Drawn by hand, without tools, two of these release a tool rack from its hitch shank. Each passes through four steel walls with 12.7 mm holes, 12.5 mm once painted; the outermost faces are 53 mm apart, and the two walls on each side of the middle are up to 1.5 mm apart. A bought hair pin, of 2.5 mm wire and made for a 12 mm pin, secures one end and needs finger room. The other end must not pull through, and must give a gloved hand something to hold. Braking puts about 1 kN across the pin. Mud and rain are normal; the yearly number is 4,000.

The holes and the hair pin both call for 12 mm, and at that size strength is no issue: 1,000 N over two sections of 113 mm² is 4.4 MPa. Plain S235 rod will do, zinc plated, with about 0.5 mm of play in the painted holes.

Bending one end makes both the stop and the grip, with no head to weld on. The bend is 60 degrees with a 12 mm inside radius, one rod diameter, and the arm beyond it is 30 mm long.

The straight part is 78 mm. Over the 53 mm of walls, that leaves 25 mm for the hair pin and a finger. The price is endways float of about 20 mm, which does no harm to the hold.

A 3 mm cross hole, 7 mm from the tip, takes the hair pin's wire. Both ends have a 1 mm chamfer, which helps the tip find the holes.

The model, in OpenSCAD:

```openscad
// Hitch pin. Tip at the origin, shaft along +x, arm bent toward -z.

$fn = 96;

PIN_D = 12;
PIN_STRAIGHT = 78;
PIN_ARM = 30;
PIN_R = 18;
PIN_BEND = 60;
CROSS_HOLE = 3;
CROSS_AT = 7;
CHAMFER = 1;

eps = 0.01;

// Rod along +x with a chamfered far end; its near end runs eps into the bend.
module rod(length) {
    rotate([0, 90, 0])
        rotate_extrude()
            polygon([
                [0, -eps],
                [PIN_D / 2, -eps],
                [PIN_D / 2, length - CHAMFER],
                [PIN_D / 2 - CHAMFER, length],
                [0, length]
            ]);
}

module bend() {
    translate([PIN_STRAIGHT, 0, -PIN_R])
        rotate([90, 0, 0])
            rotate([0, 0, 90 - PIN_BEND])
                rotate_extrude(angle = PIN_BEND)
                    translate([PIN_R, 0])
                        circle(d = PIN_D);
}

module pin() {
    // shaft, from the bend back to the tip
    translate([PIN_STRAIGHT, 0, 0])
        rotate([0, 0, 180])
            rod(PIN_STRAIGHT);

    bend();

    // arm, turned about the centre of the bend
    translate([PIN_STRAIGHT, 0, -PIN_R])
        rotate([0, PIN_BEND, 0])
            translate([0, 0, PIN_R])
                rod(PIN_ARM);
}

module cross_hole() {
    translate([CROSS_AT, 0, 0])
        cylinder(d = CROSS_HOLE, h = 2 * PIN_D, center = true);
}

difference() {
    pin();
    cross_hole();
}
```
